The first two facing pages of a board book are one piece, which also hinges the front cover to the first leaf and binds them. It opens from shut to 180 degrees, many thousands of times. The boards that it is glued to reach 150 mm from the fold, are 150 mm high and have 8 mm outer corners; the leaf's board begins 0.5 mm from the fold. On the right page, a 36 mm disc of pile fabric lies behind it, centred 96 mm from the fold and 29 mm below mid-height. A press switch under the fabric works within the middle 26 mm. A toddler must not be able to pick the fabric off. At the mirrored place on the left page, the cover has a 20 x 16 mm window with an inward-arched lower edge of 30 mm radius. 20,000 a year.

One sheet does the work of two pages and a hinge, so nothing has to be stitched. It is laminated card, 0.2 mm thick, cut on a steel-rule die and folded. Fresh from folding, it shuts to an inside radius of 0.2 mm, one thickness. Nothing holds it there: a hand on the shut book presses it flatter, so the coating itself must outlast the many thousands of openings, which folding trials on the chosen card have still to show.

The right page has a 26 mm round window. It bares the whole working area of the switch and leaves 5 mm of fabric all round to be glued behind the page, so a child can't get at its edge.

The left page repeats the cover's window at the same distance from the fold. Its corners lie 12.8 mm from the centre, just inside the 13 mm radius of the round one, so as drawn only fabric shows when the book is shut. A fold 0.25 mm off its line shifts the two windows 0.5 mm apart, and a corner then bares 0.2 mm of the page beside the fabric, which does no harm. The four free corners have the boards' 8 mm radius.

CAD program (CadQuery, mm):

```python
"""Spread 1. One sheet gives two facing pages; its fold is their hinge and the book's binding."""

import math

import cadquery as cq

PAGE = 150
CORNER_R = 8
SHEET_T = 0.2  # laminated spread sheet
FOLD_R = SHEET_T  # fresh folds hold the leaves apart
FOLD_X = 0.5  # the folds end and the boards begin here
OPENING = {1: 161.5, 2: 2.5, 3: 1, 4: 0.5, 5: 0.5, 6: 0.5, 7: 0.5}  # degrees at each fold
PEEP_W, PEEP_H, PEEP_ARC_R = 20, 16, 30  # window in the front cover
FUR_D = 26  # window over a patch
PATCH_AT = {1: (96, -29), 2: (70, 40), 3: (110, 10), 5: (65, -45)}  # by leaf, for four sounds
HALF_FOLD = FOLD_R + SHEET_T


def peep_window(plane):
    """Three straight sides and a hollow one; it lies over the fur when the book is shut."""
    w, h = PEEP_W / 2, PEEP_H / 2
    sagitta = PEEP_ARC_R - math.sqrt(PEEP_ARC_R**2 - w**2)
    return (
        plane.center(*PATCH_AT[1])
        .moveTo(-w, -h)
        .lineTo(-w, h)
        .lineTo(w, h)
        .lineTo(w, -h)
        .threePointArc((0, -h + sagitta), (-w, -h))
        .close()
    )


def fur_window(n):
    return cq.Workplane("XY").center(*PATCH_AT[n]).circle(FUR_D / 2)


def strip(line, width, thickness):
    """A sheet bent along its middle line."""
    start = cq.Plane(origin=(PAGE, 0, SHEET_T / 2 - HALF_FOLD), xDir=(0, 1, 0), normal=(-1, 0, 0))
    return cq.Workplane(start).rect(width, thickness).sweep(line, transition="transformed")


def spread_line(n):
    z = HALF_FOLD - SHEET_T / 2
    a = math.radians(OPENING[n])
    left = [
        (x * math.cos(a) - z * math.sin(a), x * math.sin(a) + z * math.cos(a))
        for x in (FOLD_X, PAGE)
    ]
    return (
        cq.Workplane("XZ")
        .moveTo(PAGE, -z)
        .lineTo(FOLD_X, -z)
        .tangentArcPoint(left[0], relative=False)
        .lineTo(*left[1])
        .wire()
    )


n = 1

spread = strip(spread_line(n), PAGE, SHEET_T)
# The four short edges at the free ends of the bent sheet.
spread = spread.faces("<X or >X").edges("not |Y").fillet(CORNER_R)
if n in PATCH_AT:
    spread = spread.cut(fur_window(n).extrude(-HALF_FOLD))
if n == 1:
    cover = cq.Workplane("XY").transformed(rotate=(0, -OPENING[n], 0))
    spread = spread.cut(peep_window(cover).extrude(HALF_FOLD))

result = spread
```
